Each cheek of a robot's wrist has a toothed belt on its outside, which must be shut off from dust and water jets by a cover; there are two cheeks, so 1,600 covers a year. With the wrist joint as origin on the flat cheek face, the face is bounded by a 104 mm radius there and a 56 mm radius at x −167.5, joined by hollow arcs of 120 mm centred at (−165, ±176). The pulleys at the two centres, the larger 75 mm across, and a tension roller at (−100, 16.6) reach 54.5 mm above the face, with the belt at 32 to 52 mm. On the face lie a flange 190 mm across round the joint, with screw heads up to 26 mm, and one 94 mm across round the other centre, with screw heads up to 16 mm. Four M6 threads are offered on a 148 mm circle, at 45° and every 90° from there, in a surface 30 mm up, and one at (−100, −52) in the face itself. The cover moves with the wrist, so it should be light.

A deep, closed shell with inside bosses, wanted light, is cast in aluminium A356. Sand casting copes with 1,600 a year; after treatment to T6 only the rim, the bosses' ends and the screw seats are milled.

The outline follows the cheek 1 mm proud all round, to cover the cheek's edge. Two sand castings can together stray by more than that, so the edge may show in places; there is still face under the rim all round for the sealant, as 5 mm of the rim's width is drawn over it. Walls are 6 mm. The flat inside lies at 57 mm, which leaves 2.5 mm over the pulleys' flanges. Above the joint the cover rises to a dome, 73 mm high outside.

Five bosses take the screws: four stand on the surface 30 mm up, and one reaches the cheek. One boss is flattened where the belt runs past it.

Seating on the rim and on the raised surface at once is a compromise, since tolerances can hold the rim slightly open. The joint therefore relies on a bead of sealant, renewed each time the cover comes off. That bead doesn't close the five screw holes, which end inside the rim: under dry heads a water jet could pass, and come out at the bosses' ends to the belt. So the screws go in with sealant under their heads too, all round, and it is renewed with the bead.

CAD program (FreeCAD, mm):

```python
"""Belt cover."""

import math
import FreeCAD as App
import Part
from FreeCAD import Vector

RIM_PARTING = -1  # of pieces that are cast standing on a rim, within its stock
DRAFT = math.tan(math.radians(2))
CLEAR = {3: 3.4, 4: 4.5, 5: 5.5, 6: 6.6, 8: 9, 10: 11, 12: 13.5, 16: 17.5, 24: 25}


def polar(radius, angle):
    return radius * math.cos(math.radians(angle)), radius * math.sin(math.radians(angle))


def ring(circle, count, start=0):
    """Places spaced evenly on a bolt circle."""
    return [polar(circle / 2, start + k * 360 / count) for k in range(count)]


WRIST_GEAR_LENGTH = 68
CROSS_X = -167.5
CROSS_R = 56
CHEEK_R = 104
CHEEK_Y = (68, 104)
FORK_SIDE = [(0, 0, CHEEK_R), (-165, 176, -120), (CROSS_X, 0, CROSS_R), (-165, -176, -120)]
BELT_PITCH = 8
PULLEY_TEETH = 28
ROLLER_AT = (-100, 16.6)
ROLLER_TEETH = 22
RIM_CIRCLE, LID_T = 148, 4
COVER_BOLTS = ring(RIM_CIRCLE, 4, 45)
COVER_Y, COVER_WALL, COVER_TIE = (167, 177), 6, (-100, -52)
A5_FACE_Y = -62


def half_section(points):
    """A face to revolve about Z, from (radius, z) or (radius, z, blend radius)."""
    corners = [Vector(p[0], 0, p[1]) for p in points]
    edges = []
    last = corners[0]
    for k in range(1, len(points)):
        corner = corners[k]
        if len(points[k]) > 2:
            r = points[k][2]
            back = (corners[k - 1] - corner).normalize()
            ahead = (corners[(k + 1) % len(corners)] - corner).normalize()
            half = back.getAngle(ahead) / 2
            start = corner + back * (r / math.tan(half))
            end = corner + ahead * (r / math.tan(half))
            middle = corner + (back + ahead).normalize() * (r / math.sin(half) - r)
            edges += [Part.makeLine(last, start), Part.Arc(start, middle, end).toShape()]
            last = end
        else:
            edges.append(Part.makeLine(last, corner))
            last = corner
    edges.append(Part.makeLine(last, corners[0]))
    return Part.Face(Part.Wire(edges))


def turned(points):
    return half_section(points).revolve(Vector(0, 0, 0), Vector(0, 0, 1), 360)


def outline(circles, z, inset=0.0):
    """Arcs of the circles (x, y, radius) joined by their tangents, set in by inset."""
    rounds = [(Vector(x, y, z), r - inset) for x, y, r in circles]
    normals = []
    for (a, ra), (b, rb) in zip(rounds, rounds[1:] + rounds[:1]):
        normals.append(math.degrees(math.atan2((b - a).y, (b - a).x) - math.acos((ra - rb) / (b - a).Length)))
    edges = []
    for k, (centre, r) in enumerate(rounds):
        sweep = (normals[k] - normals[k - 1]) % 360 - (360 if r < 0 else 0)
        arc = [centre + Vector(*polar(r, normals[k - 1] + sweep * f), 0) for f in (0, 0.5, 1)]
        after, r_after = rounds[(k + 1) % len(rounds)]
        edges += [Part.Arc(*arc).toShape(), Part.makeLine(arc[2], after + Vector(*polar(r_after, normals[k]), 0))]
    return Part.Wire(edges)


def slab(circles, heights, edge=0.0, inset=0.0):
    """An outline raised between two heights, with draft from the parting and its top edge rounded."""
    low, high = heights
    steps = [(edge * (1 - math.sin(a)), edge * (1 - math.cos(a))) for a in (0, math.pi / 6, math.pi / 3, math.pi / 2)] if edge else [(0, 0)]
    levels = [(low, 0)] + [(high - up, back) for up, back in steps]
    return Part.makeLoft([outline(circles, h, inset + back + DRAFT * (h - RIM_PARTING)) for h, back in levels], True, True)


def peg(d, top, bottom, at):
    """A round boss along the pull, with draft; d is its width at the top."""
    return Part.makeCone(d / 2 - DRAFT * (top - bottom), d / 2, top - bottom, Vector(*at, bottom))


COVER_H, DOME_H = (y - CHEEK_Y[1] for y in COVER_Y)
COVER_STEP = -A5_FACE_Y + WRIST_GEAR_LENGTH + LID_T - CHEEK_Y[1]  # four of its bosses stand on the surface at this height over the cheek
COVER_SEAT = 57  # the screws' heads bear here, on sealant, as their holes end inside the rim's bead

PULLEY_R, ROLLER_R = (count * BELT_PITCH / (2 * math.pi) for count in (PULLEY_TEETH, ROLLER_TEETH))
BELT_PATH = [(0, 0, PULLEY_R), (*ROLLER_AT, ROLLER_R)]
ROLLER_TOP = 54


def cover_outside():
    body = slab(FORK_SIDE, (0, COVER_H), 10, -1)
    dome = turned([(0, 30), (CHEEK_R - 2, 30), (CHEEK_R - 3, DOME_H - 6, 12), (50, DOME_H, 100), (0, DOME_H)])
    return body.fuse(dome).removeSplitter()


def cover_core():
    core = slab(FORK_SIDE, (RIM_PARTING, COVER_H - COVER_WALL), 5, COVER_WALL - 1)
    dome = turned([(0, 40), (CHEEK_R - 8, 40), (CHEEK_R - 8.5, DOME_H - 6 - COVER_WALL, 8), (50, DOME_H - COVER_WALL), (0, DOME_H - COVER_WALL)])
    core = core.fuse(dome).removeSplitter()
    for at in COVER_BOLTS:
        core = core.cut(peg(19, DOME_H, COVER_STEP, at))
    core = core.cut(peg(19, DOME_H, RIM_PARTING, COVER_TIE))
    belt = slab(BELT_PATH, (RIM_PARTING, ROLLER_TOP + 1), inset=-7.5)  # one boss is flat toward the belt
    return core.fuse(belt).removeSplitter()


cover = cover_outside().cut(cover_core())
for x, y in COVER_BOLTS + [COVER_TIE]:
    cover = cover.cut(Part.makeCylinder(12 / 2, DOME_H - COVER_SEAT + 1, Vector(x, y, COVER_SEAT)))
    cover = cover.cut(Part.makeCylinder(CLEAR[6] / 2, COVER_SEAT + 2, Vector(x, y, -1)))

result = cover.removeSplitter()
Part.show(result)
```
